- The spout through which a docking station refills a cleaning robot with fresh water.
- Datum: the rear face of a 3 mm steel post; lengths run rearward.
- Passes a 16.5 mm hole in the post.
- In front, a brass valve bears on the post's other face. Its port is M16 × 1.5, 15 mm deep, and holds a flat rubber washer, 2.4 mm thick, that seals when squeezed to 2.
- Behind, the dock's coupler slides over an 18 mm round spout that must reach 80 mm.
- Two plastic covers close round it, with a 20 mm hole at 27 to 30 mm.
- A crooked docking pushes sideways at the tip with up to 50 N.
- The valve has no other fixing.
- Make 2,000 a year.

One turned piece of acetal is spout, fitting and clamp in one. It doesn't corrode, and the coupler slides on it without grease.

The thread passes the post into the valve, and a collar of 22 × 6 mm draws both against the sheet. Two flats, 19 mm across, take a spanner from behind. The covers' 20 mm hole closes round the spout behind the collar.

The front end stands 16 mm ahead of the datum, and the port's floor 18. So the washer is squeezed to 2 mm just as the valve meets the post, and the fitter can't crush it.

The bore is 10 mm throughout. The weakest section is the 13.6 mm relief between thread and collar. Even if it took the whole 50 N at 80 mm, it would see 4,000 / 175 mm³ = 23 MPa, about a third of acetal's strength. The tip is chamfered to enter the coupler.

The model, in CadQuery:

```python
"""Fill stub. Water inlet for the dock; its M16 x 1.5 thread passes the rear post."""

import cadquery as cq


def pairs(*points):
    """Each point on the left and on the right."""
    return [(p[0], side * p[1], *p[2:]) for p in points for side in (-1, 1)]


STUB_D = 18
STUB_COLLAR, STUB_FLATS = (22, 6), 19
STUB_SECTION = [(5, -16), (7, -16), (8, -15), (8, -4), (6.8, -4), (6.8, 0), (STUB_COLLAR[0] / 2, 0), (STUB_COLLAR[0] / 2, STUB_COLLAR[1]), (STUB_D / 2, STUB_COLLAR[1]), (STUB_D / 2, 79), (STUB_D / 2 - 1, 80), (5, 80)]


def turned(section):
    return cq.Workplane("XZ").polyline(section).close().revolve(360, (0, 0), (0, 1))


flats = (
    cq.Workplane("XY")
    .pushPoints(pairs((0, STUB_FLATS / 2 + 5)))
    .rect(30, 10)
    .extrude(STUB_COLLAR[1])
)
stub = turned(STUB_SECTION).cut(flats)

result = stub
```
